- Keeps a small motor's rotor at its height above the lower ball bearing and turns with both.
- Datum: upper face of the bearing's inner ring. This ring is 10.2 mm across; the fixed parts of the bearing begin at 10.4 mm.
- The rotor's sheets start 5 mm above the datum. An aluminium ring hangs from them to 1 mm above it, with an 11 mm bore.
- Shaft: 5.99 mm; it is slid through during assembly.
- Load in running: about 20 N along the axis, from a preload spring and the rotor's weight.
- Quantity: 200,000 a year.

Length is what counts here, since it sets the rotor against its stator. A plain sleeve 5 mm long does it, turned, faced and parted off from free-cutting steel bar 11SMnPb30, then tumbled to take off the burrs.

The outside is 9 mm. It presses only on the bearing's inner ring, 0.7 mm clear of the parts that stand still, and passes the aluminium ring with 1 mm to spare. The 6.2 mm bore lets the shaft slide through by hand.

The remaining section is 33 mm², so the 20 N in running gives only 0.6 MPa.

The model, in FreeCAD:

```python
"""Spacer."""

import FreeCAD as App
import Part
from FreeCAD import Vector

STATOR_Z = 85.5
BEARING_W = 6
LOWER_BEARING_Z = 74.5
SPACER_D, SPACER_BORE = 9, 6.2
SPACER_H = STATOR_Z - LOWER_BEARING_Z - BEARING_W

outside = SPACER_D
bore = SPACER_BORE
height = SPACER_H

result = Part.makeCylinder(outside / 2, height).cut(Part.makeCylinder(bore / 2, height))
Part.show(result)
```
